Two driven wheels carry a household floor robot, and each needs a hub between its steel axle and its soft tread, 120,000 hubs a year. Measured outward from the tyre's inner face, the axle offers a knurled seat 3.6 mm in diameter from 4.6 to 14 mm; a fixed bearing nose 10.2 mm across ends at 4 mm, and the gearbox wall stands 2 mm inboard of that face above the axle and 2.8 mm below it. The axle floats 0.4 mm in and out. The tread is 63 mm outside and 16 mm wide and must neither creep round nor slip off under 14 N of weight and 0.25 N m of torque, while hair from the floor must be kept away from the bearing.

A tread moulded directly onto the hub and bonded to it cannot creep as a stretched ring can, so the hub is ABS, injection moulded first and then laid in the tyre's tool. Its rim is 55 mm across, and a bead 1 mm high round the middle keys the tread sideways. Only the bond keeps it from creeping round, so the tread must be a TPE grade made to bond to ABS; the shear there is just 250 / (2π × 27.5² × 16) = 0.003 MPa. Parting line and gate lie on that bead, where the tread hides them.

The bore is 3.56 mm, a press fit on the knurled seat. The bore's lead-in and the chamfer on the axle's end take 0.4 mm each from the grip, so at full torque the shear there is 250 / (2π × 1.8² × 8.6) = 1.4 MPa, which is low for ABS. The bore is closed at its outer end.

A 2 mm web, backed by six ribs, joins boss and rim; six 9 mm holes lighten it. On the inner side a skirt, 11.2 mm inside and 14.2 mm outside, surrounds the bearing nose. It leaves (11.2 - 10.2) / 2 = 0.5 mm all round the nose, a narrow gap for hair, whose width doesn't change as the axle floats. Between skirt and boss the tool's steel is still 1.4 mm thick at the web. The gap between the skirt's end and the gearbox wall can't do this work: a skirt that reached 1.5 mm past the tyre's face would leave 0.5 mm above the axle, but 1.3 mm below it, where hair comes up from the floor. It could also rub: the axle floats 0.4 mm inward, and a hub pressed on until the axle meets the bore's end sits 0.2 mm deeper, which is 0.1 mm more than that upper gap allows. So the skirt reaches only 1.2 mm past the tyre's face. It clears the wall by 0.8 mm above the axle, and by 0.2 mm at the least; below, where it clears it by 1.6 mm, the gap round the nose keeps the hair out, over a length of 5.2 mm.

The model, in CadQuery:

```python
"""Wheel hub."""

from math import radians, tan
import cadquery as cq

DRAFT = 0.6
TYRE_W = 16
TYRE_X = 116
HUB_R = 27.5
ARM_X = 95
AXLE_SEAT_D = 3.6
AXLE_LEVELS = (6.5, 11.9, 16, 25.6, 35)


def lean(height):
    """How far a drafted wall leans over that height."""
    return height * tan(radians(DRAFT))


def hub_rim():
    """The hub's rim, with the bead that keys the tyre"""
    mid = TYRE_W / 2
    return [(HUB_R - 0.1, 0), (HUB_R, mid - 1), (HUB_R + 1, mid - 0.8), (HUB_R + 1, mid + 0.8), (HUB_R, mid + 1), (HUB_R - 0.1, TYRE_W)]


def make_wheel_hub():
    web, seat = (10.5, 12.5), AXLE_LEVELS[3] - (TYRE_X - ARM_X)
    bore_r = (AXLE_SEAT_D - 0.04) / 2
    bore_end = AXLE_LEVELS[4] - (TYRE_X - ARM_X) + 0.2
    pocket_r = HUB_R - 2
    boss_top, rib_top = TYRE_W - 0.5, TYRE_W - 1

    profile = [
        (bore_r + 0.4, seat),
        (4, seat),
        (4 + lean(web[0] - seat), web[0]),
        # a skirt, close round the bearing nose, that keeps hair out
        (5.6 - lean(web[0] + 1.2), web[0]),
        (5.6, -1.2),
        (7.1, -1.2),
        (7.1 + lean(web[0] + 1.2), web[0]),
        (pocket_r - lean(web[0]), web[0]),
        (pocket_r, 0),
        *hub_rim(),
        (pocket_r, TYRE_W),
        (pocket_r - lean(TYRE_W - web[1]), web[1]),
        (4.5 + lean(boss_top - web[1]), web[1]),
        (4.5, boss_top),
        (0, boss_top),
        (0, bore_end),
        (bore_r, bore_end),
        (bore_r, seat + 0.4),
    ]
    hub = cq.Workplane("YZ").polyline(profile).close().revolve(360, (0, 0), (0, 1))

    # ribs, widest at the web
    x0, x1 = 4, HUB_R - 1.5
    grow = 2 * lean(rib_top - web[1])
    ribs = (
        cq.Workplane("XY", origin=(0, 0, web[1]))
        .polarArray((x0 + x1) / 2, 0, 360, 6)
        .rect(x1 - x0 + grow, 1.4 + grow)
        .extrude(rib_top - web[1], taper=DRAFT)
    )
    holes = (
        cq.Workplane("XY", origin=(0, 0, web[0]))
        .polarArray(18, 30, 360, 6)
        .circle(9 / 2)
        .extrude(web[1] - web[0])
    )
    return hub.union(ribs).cut(holes)


result = make_wheel_hub()
```
